- Closes the 160 mm bore behind an intensifier piston and brings in its oil, at 140 bar.
- Datum: the manifold's rear face and the bore's axis. Places are (to the far side, up), in mm.
- The piston's flat back comes to rest 10 mm inside the bore.
- Oil arrives through a 25 mm way at (110, 0). On its way to the piston it passes a needle on the axis, 28 mm thick and tapered at the nose.
- A speed gate's 18 mm stem comes out at (50, 175), in the shot accumulator's oil. A gauge on top reads that pressure.
- Needle and stem each have a G1 bonnet with a 30 mm O-ring under its nut.
- O-rings in the manifold's rear face seal the joint round the way and round the stem. Their grooves are 37 and 55 mm across, and need a flat face over them.
- A bleed valve, G1/4 like the gauge, goes on top.
- Hoses screw into the manifold at (-135, -95) and (135, -88) and need spanner room.
- 60 a year.

The cover is both a lid and an oil block. I mill it from forged C45, 55 mm thick, and drill its ways inside, so no pipes are needed between the valves.

The oil in the bore pushes on it with 20,106 mm² x 14 MPa = 281 kN. Eight M16 screws on a 200 mm circle take 35 kN each of that, and the oil at the speed gate's stem adds to it in the upper ones. They are set so that the 25 mm way to the needle passes between two of them.

A spigot with an O-ring enters the bore by 10 mm, and the piston rests on its rim. Inside the rim I sink a recess, 130 mm wide and 3 deep. Without it the oil would start on the 24 mm hole alone: 452 mm² x 14 MPa = 6 kN. With it, 186 kN acts at once.

The plate reaches up past the speed gate's stem, and a long 6 mm way leads from there to the gauge. Below, it ends at 55 mm under the axis, apart from the round of 236 mm that carries the screws. That leaves both hose ports free.

CAD program (build123d, mm):

```python
"""End cover."""

import math
from collections import namedtuple
from build123d import *

def polar(r, angle, u=0, v=0):
    return u + r * math.cos(math.radians(angle)), v + r * math.sin(math.radians(angle))


def circle(d, count, start=0, u=0, v=0):
    return [polar(d / 2, start + 360 * k / count, u, v) for k in range(count)]


Drilling = namedtuple("Drilling", "side d mouth depth plugged")
PORT = "port"


def passage(box, d, start, *legs):
    """An oil way through a block. Each leg is the side that it is drilled from and where it leads to on that axis; its mouth is plugged unless it is a PORT."""
    drillings = []
    for side, to, *port in legs:
        k = "XYZ".index(side[1])
        face = box[side[0] == "+"][k]
        drillings.append(Drilling(side, d, (*start[:k], face, *start[k + 1:]), round(max(abs(to - face), abs(start[k] - face)) + 0.6 * d, 1), not port))
        start = (*start[:k], to, *start[k + 1:])
    return drillings


CENTRE = ((0, 0),)
PLAY = 0.08  # running fits, off the shaft
MILLED_R = 12.5  # inside corners that a cutter leaves
CLEAR = {4: 4.5, 5: 5.5, 6: 6.6, 8: 9, 10: 11, 12: 13.5, 16: 17.5, 20: 22, 24: 26}  # ISO 273
COUNTERBORE = {4: 8, 5: 10, 6: 11, 8: 15, 10: 18, 12: 20, 16: 26, 20: 33}
G14 = (13.16, 1.337)
G1 = (33.25, 2.309)
G112 = (47.8, 2.309)
CORD_DEPTH = 2.8
CORD_W = 4.8
PILOT_D = 6
WORK_D = 11
BOOST_D = 25
MAIN_D = 38
DRILL_POINT = 118
PLUG = {PILOT_D: (G14, 10), WORK_D: (G14, 10), BOOST_D: (G1, 12), MAIN_D: (G112, 20)}  # DIN 906: thread, length
PORT_RING = {PILOT_D: 9, WORK_D: 18, BOOST_D: 30, MAIN_D: 47.5}  # the O-ring round each way where it leaves a block
NECK_RING = PORT_RING[BOOST_D]  # the O-ring in the undercut of a G1 thread
NECK_SEAT = NECK_RING + 2 * CORD_DEPTH
BOOST_BORE = 160
END_COVER_T, END_COVER_TOP, END_SPIGOT, END_COVER_SEAT, END_COVER_SCREWS = 55, 250, 10, 35, circle(200, 8, 22.5)
END_COVER_Y, END_COVER_LOW, END_COVER_D = (-150, 170), -55, 236
END_COVER_PLATE = [*[(y, END_COVER_LOW, 10) for y in END_COVER_Y], (END_COVER_Y[1], END_COVER_TOP, 60), (END_COVER_Y[0], END_COVER_TOP, 15)]
HANDWHEEL_AT, GAUGE_AT, BLEED_AT = (50, 175), (END_COVER_T / 2, -100), (15, 10)
NEEDLE_D = 28
NEEDLE_SEAT = 5
COVER_BOX = tuple(zip((0, END_COVER_T), END_COVER_Y, (END_COVER_LOW, END_COVER_TOP)))
BOOST_Y = 110
COVER_WAY_X = 21
COVER_WAYS = [  # to the needle, and from there to the bleed valve; from the speed gate's stem, which lies in the shot accumulator's oil, to the gauge
    *passage(COVER_BOX, BOOST_D, (0, BOOST_Y, 0), ("-X", COVER_WAY_X, PORT), ("+Y", 15)),
    *passage(COVER_BOX, PILOT_D, (*BLEED_AT, 4), ("+Z", END_COVER_TOP, PORT)),
    *passage(COVER_BOX, PILOT_D, (GAUGE_AT[0], *HANDWHEEL_AT), ("+Y", GAUGE_AT[1]), ("+Z", END_COVER_TOP, PORT)),
]
ADD, CUT = Mode.ADD, Mode.SUBTRACT
WAYS = {"+X": ((0, 1, 0), (1, 0, 0)), "-X": ((0, -1, 0), (-1, 0, 0)), "+Y": ((-1, 0, 0), (0, 1, 0)),
        "-Y": ((1, 0, 0), (0, -1, 0)), "+Z": ((1, 0, 0), (0, 0, 1)), "-Z": ((1, 0, 0), (0, 0, -1))}


def at(x=0, y=0, z=0, way="+Z", spin=0):
    """A place whose z points that way; on the level ways its y points up."""
    return Plane((x, y, z), *WAYS[way]).location * Rot(0, 0, spin)


def across(axis, a, b):
    """The sketch plane of a feature that runs from a to b along an axis. Its u and v are the other two axes, in the order x, y, z."""
    return {"X": Plane.YZ.offset(min(a, b)), "Y": Plane.XZ.offset(-max(a, b)), "Z": Plane.XY.offset(min(a, b))}[axis]


def boss(axis, d, a, b, places=CENTRE, mode=ADD):
    with Locations(*[across(axis, a, b).location * Pos(u, v) for u, v in places]):
        Cylinder(d / 2, abs(b - a), align=(Align.CENTER, Align.CENTER, Align.MIN), mode=mode)


def holes(axis, d, a, b, places=CENTRE):
    boss(axis, d, a, b, places, CUT)


def sunk_holes(axis, screw, face, seat, end, places):
    """Counterbored holes for cap screws whose heads bear at seat."""
    holes(axis, COUNTERBORE[screw], face, seat, places)
    holes(axis, CLEAR[screw], seat, end, places)


def outline(plane, corners):
    """A sketch of corners (u, v) or (u, v, radius)."""
    with BuildSketch(plane) as section:
        Polygon(*[c[:2] for c in corners], align=None)
        for u, v, r in (c for c in corners if len(c) > 2):
            fillet(section.vertices().sort_by_distance((u, v, 0))[0], r)
    return section.sketch


def turned(corners, mode=ADD):
    """A profile of corners (r, z) or (r, z, radius), revolved about z."""
    revolve(outline(Plane.XZ, corners), Axis.Z, mode=mode)


def drill_point(d):
    """Insert drills, over 25, leave a flat floor."""
    return d / 2 / math.tan(math.radians(DRILL_POINT / 2)) * (d <= 25)


def oil_ways(drillings):
    for side, d, mouth, depth, plugged in drillings:
        (thread, pitch), length = PLUG[d] if plugged else ((d, 0), 0)
        seat = [(thread / 2, -length - 3 * pitch), (d / 2, -length - 3 * pitch)] if plugged else []
        with BuildPart(mode=Mode.PRIVATE) as drill:
            turned([(0, 0), (thread / 2, 0), *seat, (d / 2, -depth), (0, -depth - drill_point(d))])
        with Locations(at(*mouth, side, 45)):
            add(drill.part, mode=CUT)


def groove(axis, inner, outer, a, b, places=CENTRE):
    with BuildSketch(across(axis, a, b)) as ring:
        with Locations(*places):
            Circle(outer / 2)
            Circle(inner / 2, mode=CUT)
    extrude(ring.sketch, abs(b - a), mode=CUT)


def spigot_groove(axis, d, middle):
    groove(axis, d - 2 * CORD_DEPTH, d, middle - CORD_W / 2, middle + CORD_W / 2)


plate = outline(Plane.XY, END_COVER_PLATE)
with BuildPart() as cover:
    with BuildSketch(Plane.YZ) as section:
        add(plate)
        Circle(END_COVER_D / 2)
        fillet(section.vertices().sort_by_distance((0, END_COVER_LOW, 0))[:2], MILLED_R)
    extrude(amount=END_COVER_T)
    boss("X", BOOST_BORE - PLAY, -END_SPIGOT, 0)
    spigot_groove("X", BOOST_BORE, -END_SPIGOT / 2)
    holes("X", BOOST_BORE - 30, -END_SPIGOT, 3 - END_SPIGOT)
    sunk_holes("X", 16, END_COVER_T, END_COVER_SEAT, 0, END_COVER_SCREWS)
    holes("X", G1[0], END_COVER_T - 23, END_COVER_T, [(0, 0), HANDWHEEL_AT])
    holes("X", NECK_SEAT, END_COVER_T - CORD_W, END_COVER_T, [(0, 0), HANDWHEEL_AT])
    holes("X", NEEDLE_D - 4, -END_SPIGOT, END_COVER_T, [(0, 0), HANDWHEEL_AT])
    holes("X", NEEDLE_D + 2, NEEDLE_SEAT, END_COVER_T)
    holes("Z", G14[0], END_COVER_TOP - 14, END_COVER_TOP, [GAUGE_AT, BLEED_AT])
    oil_ways(COVER_WAYS)

result = cover.part
```
